Design the plate that closes a welded box beam from above, as the last wall to go on. From the beam's middle, the end plates' inner faces are at 2425 mm either way and the side walls' at 145 mm. Four 5 mm diaphragms stand at -1545, -855, 650 and 1550 mm; each has two tongues, from 75 to 145 mm either side of the centre line, that reach the plate's upper face and must be joined to it although nobody can get inside. Rail seats later lie flat along both long edges, from 95 to 145 mm across on the minus side and from 115 to 145 mm on the plus side. Cables rise through a grommet for a cut-out from -140 to 20 mm lengthwise and 14 to 110 mm across, corners 15 mm. An energy chain's end takes M5 screws at 90.5 mm, 32 and 92 mm across; two earth lugs take M5 at -220 mm, 43 and 68 mm across. Yearly need: 50.

The closed box leaves only the outside for welding, so the plate gets eight notches through which the diaphragms' tongues show. Each notch is 7 mm wide for a 5 mm tongue, a root gap of 1 mm either side, and runs out through the long edge. The seam is made from above and ground flush, because the rail seats cross the notches.

The plate is S235, 4848 x 288 x 5 mm, which leaves 1 mm all round to end plates and sides, the same root gap as at the tongues. The full 4850 x 290 mm would leave no gap there, and a plate cut a few tenths over, or a box drawn in by its welds, would keep it from going down between the walls. The edge seams too are made from above and ground flush, since the rail seats lie over them. Laser cutting makes outline, notches and the cable opening in one pass. The opening lies off centre, clear of both seats.

Four M5 threads go straight through the 5 mm wall, about six turns each, enough for a chain end and earth lugs. They are tapped after welding, so heat doesn't move them. The upper edges at the ends are bevelled 0.5 mm.

The part in CadQuery (millimetres):

```python
"""Beam top. The origin is the middle of the beam's underside; the plate lies 325 to 330 above it."""

import cadquery as cq

PAD_L = 185
PAD_X = 440
BEAM_L, BEAM_W, BEAM_H, SKIN = 4900, 300, 330, 5
INSIDE = BEAM_W / 2 - SKIN
END_T = 25
POST_X = -1200
DIAPHRAGM_X = (POST_X - PAD_X + (PAD_L + SKIN) / 2, POST_X + PAD_X - (PAD_L + SKIN) / 2, 650, 1550)
TONGUE_L, TONGUE_GAP = 70, 1  # a diaphragm's tongues, and the root gap of their welds in the top plate
EDGE_GAP = 1  # the plate's play between end plates and sides, and the root gap of its edge seams
CABLE_SLOT, CABLE_SLOT_W = (-140, 20), 96
EARTH_X, EARTH_Y = -220, (68, 43)
X_CHAIN_PITCH = 91
X_CHAIN_AT = (136, 62)
X_CHAIN_SCREWS = 30
EDGE_BREAK = 0.5

BEAM_EARTHS = [(EARTH_X, y) for y in EARTH_Y]
X_FIXED = [(X_CHAIN_AT[0] - X_CHAIN_PITCH / 2, X_CHAIN_AT[1] + side * X_CHAIN_SCREWS) for side in (-1, 1)]

cable_slot = (
    cq.Sketch()
    .push([(sum(CABLE_SLOT) / 2, X_CHAIN_AT[1])])
    .rect(CABLE_SLOT[1] - CABLE_SLOT[0], CABLE_SLOT_W)
    .reset()
    .vertices()
    .fillet(15)
)

# The tongue slots run out through the plate's long edges
tongue_start, tongue_end = INSIDE - TONGUE_L, BEAM_W / 2
tongue_w = SKIN + 2 * TONGUE_GAP
tongues = [(x, side * (tongue_start + tongue_end) / 2) for x in DIAPHRAGM_X for side in (-1, 1)]

plate = (
    cq.Workplane("XY", origin=(0, 0, BEAM_H - SKIN))
    .box(BEAM_L - 2 * (END_T + EDGE_GAP), 2 * (INSIDE - EDGE_GAP), SKIN, centered=(True, True, False))
    .edges("|Y and >Z")
    .chamfer(EDGE_BREAK)
    .faces(">Z")
    .workplane(origin=(0, 0, BEAM_H))
    .placeSketch(cable_slot)
    .cutThruAll()
    .faces(">Z")
    .workplane(origin=(0, 0, BEAM_H))
    .pushPoints(tongues)
    .slot2D(tongue_end - tongue_start + tongue_w, tongue_w, 90)
    .cutThruAll()
    .faces(">Z")
    .workplane(origin=(0, 0, BEAM_H))
    .pushPoints(X_FIXED + BEAM_EARTHS)
    .hole(5)
)

result = plate
```
